- Joins the two wrist servos of a small robot arm: one tilts this part, the other rides on it and rolls the hand.
- Datum: tilt axis at the drive disc's face; x outward from the disc, y to the tool's front, z along the tool; mm.
- Drive disc: 20 across, four M2 threads on a 14 circle and an M2 centre screw.
- Roll servo: shaft along z at x −6.4, y 10.5. Its body fills x −12.5 to −0.3 and y −6.2 to 16.6. The ears' undersides are at z 43.5, with holes at y −8.7 and 19.1; the body reaches 18.5 back from there.
- The forearm begins 21 behind the tilt axis, but at x below −3.7 its nose, which holds the tilt servo, reaches 14 ahead of the axis. This part swings 90° either way.
- One thin lead from the hand, three cores of 1 mm, needs guiding at the rear, and its plug is already on.
- Torque about the tilt axis: 0.075 N m steady, 0.3 N m at stall.
- Output: 60 a year.

One PETG print makes both connections: a plate on the disc, and two arms that reach out under the roll servo's ears.

The plate is 5 mm thick. Its end is rounded to 12 mm round the tilt axis, well inside the 21 mm to the forearm. Five 2.4 mm holes match the disc.

The arms are 10 mm deep along the tool and 23.3 mm apart, so the servo's body slips between them from the side with 0.25 mm at each end. At stall the ears push and pull with 0.3 / 0.0278 = 11 N. That acts 6.4 mm from the plate and bends the narrower arm, 5.55 × 10 mm, to 0.75 MPa. The part can therefore be printed on the plate's outer face, although this load then pulls across the layers. It needs one support, 1.4 mm high, in the slit of the lead's eye, whose upper lip would otherwise start in the air; it is picked out afterwards.

The ear screws cut their own thread in 1.7 mm pilots. At the rear is a 4 mm eye with a 1.4 mm slit, so the lead goes in sideways and keeps its plug.

The model, in build123d:

```python
"""Wrist bracket. Its origin lies on the pitch (tilt) axis in the middle of the forearm, so the drive disc's face is at x = 1.4; z runs along the tool and y to its front."""

import math
from types import SimpleNamespace
from build123d import *

ROLL_X, ROLL_Y = -5, 10.5  # the roll axis lies to the left of the arm and ahead of the pitch axis
CLEAR = {2: 2.4, 2.5: 2.9, 3: 3.4, 4: 4.5}
PILOT = 1.7  # for the 2 mm tapping screws
LEAD_IN = 0.5
SMALL_SPLINE = SimpleNamespace(d=4.8, teeth=21, screw=2)  # 21T micro servo spline
WRIST_SERVO = SimpleNamespace(length=22.8, width=12.2, near=6.1, ears=32.3, holes=(27.8, 0), hole=2.2, down=18.5, up=4, collar=(11.8, 6), cover=5.6, shaft=4, spline=SMALL_SPLINE, wire=1)
WINDOW_PLAY = 0.25  # round a servo's case
HORN_WEB = 1.2
HORN_PCD = 14
PITCH_EARS_X = -13.8
SMALL_HORN_UP = WRIST_SERVO.up + WRIST_SERVO.collar[1] + WRIST_SERVO.shaft + HORN_WEB  # horn's face above the ears
PLATE_X, PLATE_T, PLATE_R = PITCH_EARS_X + SMALL_HORN_UP, 5, 12
ROLL_EARS, SEAT_T, SEAT_FRONT, SEAT_R, SEAT_BLEND = 43.5, 10, 23.5, 2, 8
EYE_Y, EYE_W, EYE_L, EYE_BORE, EYE_SLIT = -14.6, 7.6, 4, 4, 1.4  # the gripper's lead is slipped in sideways
EYE_X = PLATE_X + PLATE_T - EYE_W / 2


def circle_of(pcd, start=0):
    """Four points on a pitch circle."""
    return [(pcd / 2 * math.cos(math.radians(start + 90 * k)), pcd / 2 * math.sin(math.radians(start + 90 * k))) for k in range(4)]


def ear_holes(servo):
    """A servo's ear holes, round its output axis; the long end lies toward -x."""
    middle, (along, across) = servo.near - servo.length / 2, servo.holes
    return [(middle + x * along / 2, y) for x in (-1, 1) for y in sorted({-across / 2, across / 2})]


def span(x, y):
    """The rectangle between two limits on each axis."""
    return Face(Wire.make_polygon([(min(x), min(y)), (max(x), min(y)), (max(x), max(y)), (min(x), max(y))]))


servo, seat_z = WRIST_SERVO, ROLL_EARS - SEAT_T
left = ROLL_X - servo.width / 2
with BuildPart() as bracket:
    with BuildSketch(Plane.YZ.offset(PLATE_X)) as plate:
        Circle(PLATE_R)
        add(span((-PLATE_R, PLATE_R), (0, ROLL_EARS)))
        add(span((-PLATE_R, SEAT_FRONT), (seat_z, ROLL_EARS)))
        fillet(plate.vertices().sort_by_distance((PLATE_R, seat_z, 0))[0], SEAT_BLEND)
        fillet(plate.vertices().group_by(Axis.X)[-1], SEAT_R)
        with Locations((0, 0), *circle_of(HORN_PCD)):
            Circle(CLEAR[2] / 2, mode=Mode.SUBTRACT)
    extrude(amount=PLATE_T, dir=(1, 0, 0))
    with BuildSketch(Plane.YZ.offset(left)) as arms:  # two arms under the roll servo's ears
        add(span((-PLATE_R, SEAT_FRONT), (seat_z, ROLL_EARS)))
        fillet(arms.vertices().group_by(Axis.X)[-1], SEAT_R)
        with Locations((ROLL_Y + servo.near - servo.length / 2, seat_z + SEAT_T / 2)):
            Rectangle(servo.length + 2 * WINDOW_PLAY, SEAT_T, mode=Mode.SUBTRACT)
        chamfer(arms.vertices().group_by(Axis.Y)[-1].sort_by(Axis.X)[1:3], LEAD_IN)
    extrude(amount=PLATE_X - left, dir=(1, 0, 0))
    with BuildSketch(Plane.XY.offset(seat_z)):
        with Locations((EYE_X, EYE_Y)):
            Rectangle(EYE_W, EYE_W)
            Circle(EYE_BORE / 2, mode=Mode.SUBTRACT)
            Rectangle(EYE_SLIT, EYE_W, align=(Align.CENTER, Align.MAX), mode=Mode.SUBTRACT)
    extrude(amount=EYE_L)
    with Locations(*[(ROLL_X, ROLL_Y + along, ROLL_EARS) for along, _ in ear_holes(servo)]):
        Hole(PILOT / 2, SEAT_T)

result = bracket.part
```
